Needed: a fixed pivot for a plastic gear inside the side cover of a fishing reel, 3,000 a year.

- The gear is 5.4 mm long with a 3.0 mm bore, and turns freely, at times fast.
- It must not come off, and needs between 0.1 and 0.3 mm of end play.
- The pivot stands on a 5 mm aluminium boss in the cover. A hole there may go 3.5 mm deep before the outside wall becomes too thin.
- Nothing may stand higher than 8 mm above the boss, where the spool turns.
- Side load: about 10 N from the gear's teeth.
- The gear goes on before the pivot is fitted, and needs no service.
- Salt water and grease.

The gear can be laid in place first, so one headed pin can carry it and hold it. I turn it from 303 stainless, which machines well. It resists salt less than 304 does, so it depends on the grease.

The running part is 2.8 mm thick, 0.2 mm under the gear's bore. It is 5.65 mm long for a 5.4 mm gear, so the end play is 0.25 mm without any adjustment. That length is set by the step below it, which comes to rest on the boss.

Below the step, a 2.02 mm shank is pressed into a 2 mm hole. It is 2.8 mm long, with a tapered tip to start it straight, and stays within the 3.5 mm allowed. For a 10 N side load a press fit is enough, and it needs no thread.

The head is 4.5 mm across and 0.8 mm thick with a rounded edge. Its top is 6.45 mm above the boss, clear of the spool.

The model, in FreeCAD:

```python
"""Gear stud."""

import FreeCAD as App
import Part
from FreeCAD import Vector

WHEEL_Z = -20.9
IDLER_Z = -23.8
SMALL_T = 2.5
GEAR_PIN = 2.8
GEAR_SEAT = IDLER_Z - 0.1

top = WHEEL_Z + SMALL_T

head = top + 0.15 - GEAR_SEAT

profile = Part.makePolygon([
    Vector(0, 0, -2.8),
    Vector(0.7, 0, -2.8),
    Vector(1.01, 0, -2.4),
    Vector(1.01, 0, 0),
    Vector(GEAR_PIN / 2, 0, 0),
    Vector(GEAR_PIN / 2, 0, head),
    Vector(2.25, 0, head),
    Vector(2.25, 0, head + 0.8),
    Vector(0, 0, head + 0.8),
    Vector(0, 0, -2.8),
])
stud = Part.Face(profile).revolve(Vector(0, 0, 0), Vector(0, 0, 1), 360)

rim = [
    e for e in stud.Edges
    if isinstance(e.Curve, Part.Circle)
    and abs(e.Curve.Center.z - (head + 0.8)) < 1e-6
]
result = stud.makeFillet(0.4, rim)

Part.show(result)
```
